Cover the top of a robot's wheel so that it doesn't throw water and grit at the body. One shape should serve all four corners: 240 a year.

Measure from the wheel's axis and the tyre's middle plane. The tyre is 200 × 60 mm and moves 8 mm down and up to 26 mm up; the fender stays with the body. It hangs under a flat aluminium plate whose underside is 148 mm above the axis. The plate is 112 mm long fore and aft and reaches from 37.5 mm inboard to 24 mm outboard. Two M4 screws hold it, 50 mm fore and aft of the axis and 33 mm inboard; their heads hang 4 mm below it and are turned from below.

Suspension springs begin 38 mm inboard. The hub, 92 mm across, stands out to 43 mm outboard and moves with the wheel. The part sees rain, stones and the odd knock, and is painted to match the body.

A vacuum-formed ABS shell, 3 mm thick, gives a light cover that survives knocks, from one simple tool. It is symmetrical fore and aft, so the same piece fits every corner.

Forming asks for 3° of draft and round edges. The top has that draft too, so the fender is mounted leaning 3° to lie flat under its plate, where it is bonded.

The roof's inside is at 145 mm. The tyre's crown rises to 126, which leaves 19. The outer wall's inside is 36 mm from the middle plane, 6 clear of the tyre. Inboard the end walls reach 35 mm, 3 short of the springs. The tyre reaches 30 mm inboard, so a trim at 20 would leave 10 mm of its tread uncovered, and 14.5 at the lower ends, which the lean moves outboard. Trimmed at 35, those still reach 30.4. Within 55 mm fore and aft of the axis the roof stops at 20, as the plate shields the body there and its screws need the room: their heads, 7 mm across, clear the ends by 1.5. The ends lap the plate by 1 mm, so that no slot stays open between them, and the inner corners of this cut are rounded by 5 mm against cracks.

The hub would strike a closed outer wall, so an arch of 74 mm radius is routed in it, centred 29 mm above the axis. With the wheel fully up, the hub's edge is at 72 and the arch's top at 103.

The part in CadQuery (millimetres):

```python
"""Fender."""

import math
import cadquery as cq

TYRE_D = 200
AXLE_Z = TYRE_D / 2
FLOOR_Z = 255
SHEET_T = 2
WALL, EDGE_R = 3, 9  # formed ABS
STRUT_T = 5
STRUT_HIGH = FLOOR_Z - AXLE_Z - STRUT_T
FENDER_MID = 12
FENDER_TOP = STRUT_HIGH - SHEET_T
FENDER_SIDE = [(108, 62), (80, 110), (64, FENDER_TOP)]
FENDER_IN, FENDER_OUT, FENDER_DRAFT, ARCH_R, ARCH_Y = -20, 39, 3, 74, 29
FENDER_ENDS, ROOF_X, ROOF_R = -35, 55, 5  # the end walls reach past the tyre; the roof between them stops at FENDER_IN, clear of the plate's screws
UP = (0, 0, 1)


def tan(angle):
    return math.tan(math.radians(angle))


def outline(points, z, inset):
    """A wire at height z through counterclockwise corners (x, y), drawn in by inset."""
    corners = [cq.Vector(x, y, z) for x, y in points]
    inward = [cq.Vector(UP).cross(b - a).normalized() for a, b in zip(corners, corners[1:] + corners[:1])]
    corners = [c + (m + n) * (inset / (1 + m.dot(n))) for c, m, n in zip(corners, inward[-1:] + inward[:-1], inward)]
    return cq.Wire.makePolygon(corners, close=True)


def both_sides(half):
    return half + [(-x, y) for x, y in half[::-1]]


def fender_form(inset):
    (tip_x, tip_y), knee, top = FENDER_SIDE
    skirt = (tip_x + (tip_x - knee[0]) * 0.7, tip_y + (tip_y - knee[1]) * 0.7)  # trimmed off
    sections = [
        outline(both_sides([skirt, knee, top]), z, inset + (z - FENDER_MID) * tan(FENDER_DRAFT))
        for z in (FENDER_IN - 20, FENDER_OUT - inset)
    ]

    def corners(*heights):
        return lambda e: e.BoundingBox().zlen > 50 and any(abs(e.Center().y - y) < 12 for y in heights)

    return (
        cq.Workplane(obj=cq.Solid.makeLoft(sections))
        .edges().filter(corners(knee[1])).fillet(30 + inset)
        .edges().filter(corners(top[1], skirt[1])).fillet(14 - inset)
        .faces(">Z").edges().fillet(EDGE_R - inset)
    )


trim = (
    cq.Workplane("XY", origin=(0, FENDER_SIDE[0][1], FENDER_ENDS))
    .box(400, 200, 100, centered=(True, False, False))
)

# room for the screws
screw_room = (
    cq.Workplane("XY", origin=(0, 0, FENDER_ENDS - 10))
    .box(2 * ROOF_X, 4 * FENDER_TOP, FENDER_IN - FENDER_ENDS + 10, centered=(True, True, False))
    .edges("|Y and >Z").fillet(ROOF_R)
)

arch = cq.Workplane("XY").center(0, ARCH_Y).circle(ARCH_R).extrude(FENDER_OUT)

result = (
    fender_form(0)
    .cut(fender_form(WALL))
    .intersect(trim)
    .cut(screw_room)
    .cut(arch)
)
```
